- Job: the closed tube round the motor and wiring of a screwdriver module, which gets knocked about in rental use.
- Datum: front end, z rearward; the rear end is at z = 92.5.
- Front plate: 60 mm square, with a 43.2 × 54.6 mm spigot that enters 6 mm. Four M3 screws on a 50 mm square reach 5.5 mm in.
- Rear cap: 60 mm square, with a rim of the same outline that enters 2 mm. Four M3 screws on the same square reach 6.5 mm in.
- Inside, untouched: a 40 mm square motor on the axis, with a connector 18 mm wide on one side that reaches 25.4 mm from the axis.
- It helps to shed about 15 W, without vents (IP40).
- Neighbouring modules stand at 70 mm pitch.
- Yearly need: 1,500.

Everything this tube must clear or hold runs straight from end to end, so one section does it all. That makes it an extrusion in 6063-T6, about 140 m a year, sawn, faced, tapped and anodised purple.

The wall is 2.5 mm, which leaves a 55 mm opening and 2.1 mm beside the motor's connector. Each outer face has 32 fine grooves, 0.5 mm deep, so 2 mm of wall remains behind them.

Screws at both ends need metal in the corners. Four bosses, 8.2 mm square with the wall counted in, run the full length with a 2.5 mm port in each, the tap-drill size for M3, so the ends are tapped 9 mm deep without drilling. A 1.2 mm slit opens each port to the inside, which spares the die four thin free-standing cores. The bosses stand 43.6 mm apart and clear the 40 mm motor by 1.8 mm a side.

CAD program (CadQuery, mm):

```python
"""Body."""

import math
import cadquery as cq

WIDTH, CORNER_R = 60, 2
BODY_L = 92.5
THREADS = {2.5: (0.45, 2.05, 2.9), 3: (0.5, 2.5, 3.4), 4: (0.7, 3.3, 4.5)}
WALL, PROFILE_R = 2.5, 0.8
GROOVES, GROOVE_PITCH, GROOVE_DEPTH, RIB_R = 32, 1.67, 0.5, 0.4
RIBBED_FACES = 4
PORT_SQUARE, PORT_BOSS, PORT_SLIT, PORT_THREAD = 50, 8.2, 1.2, 9  # four open M3 screw ports


def grid(x, y):
    return [(sx * x / 2, sy * y / 2) for sx, sy in ((1, 1), (-1, 1), (-1, -1), (1, -1))]


PORTS = grid(PORT_SQUARE, PORT_SQUARE)


def ribbed_outline():
    """The outside of the section: on each face, round roots that run into round rib tips."""
    both_r = (GROOVE_PITCH ** 2 / 4 + GROOVE_DEPTH ** 2) / (2 * GROOVE_DEPTH)
    sink, reach = GROOVE_DEPTH * RIB_R / both_r, GROOVE_PITCH / 2 * (1 - RIB_R / both_r)
    roots = [(k - (GROOVES - 1) / 2) * GROOVE_PITCH for k in range(GROOVES)]
    end = GROOVES * GROOVE_PITCH / 2
    flat_end = WIDTH / 2 - CORNER_R

    def on_face(face, x, y):
        """A point of a face that lies along y at x = 0, turned to its place on the body."""
        angle = 2 * math.pi * face / RIBBED_FACES
        x += WIDTH / 2
        return (x * math.cos(angle) - y * math.sin(angle), x * math.sin(angle) + y * math.cos(angle))

    outline = cq.Workplane("XY").moveTo(*on_face(0, 0, -flat_end))
    for face in range(RIBBED_FACES):
        outline = outline.lineTo(*on_face(face, 0, -end))
        outline = outline.radiusArc(on_face(face, -sink, roots[0] - reach), -RIB_R)
        for y in roots:
            outline = outline.threePointArc(on_face(face, -GROOVE_DEPTH, y), on_face(face, -sink, y + reach))
            if y != roots[-1]:
                outline = outline.threePointArc(
                    on_face(face, 0, y + GROOVE_PITCH / 2),
                    on_face(face, -sink, y + GROOVE_PITCH - reach),
                )
        outline = outline.radiusArc(on_face(face, 0, end), -RIB_R)
        outline = outline.lineTo(*on_face(face, 0, flat_end))
        outline = outline.radiusArc(on_face(face, -CORNER_R, WIDTH / 2), -CORNER_R)
    return outline.close()


def body_room():
    """The room inside the walls, clear of the four port bosses."""
    inside, between = WIDTH - 2 * WALL, WIDTH - 2 * PORT_BOSS
    return (
        cq.Workplane("XY")
        .rect(inside, between)
        .extrude(BODY_L)
        .union(cq.Workplane("XY").rect(between, inside).extrude(BODY_L))
        .edges("|Z")
        .fillet(PROFILE_R)
    )


port_bores = cq.Workplane("XY").pushPoints(PORTS).circle(THREADS[3][1] / 2).extrude(BODY_L)
port_slits = (
    cq.Workplane("XY")
    .polarArray(PORT_SQUARE / math.sqrt(2) - PORT_BOSS / 2, 45, 360, 4)
    .rect(PORT_BOSS, PORT_SLIT)
    .extrude(BODY_L)
)

body = ribbed_outline().extrude(BODY_L).cut(body_room()).cut(port_bores).cut(port_slits)
for z in (0, BODY_L - PORT_THREAD):
    body = body.cut(
        cq.Workplane("XY").workplane(offset=z).pushPoints(PORTS).circle(3 / 2).extrude(PORT_THREAD)
    )

result = body
```
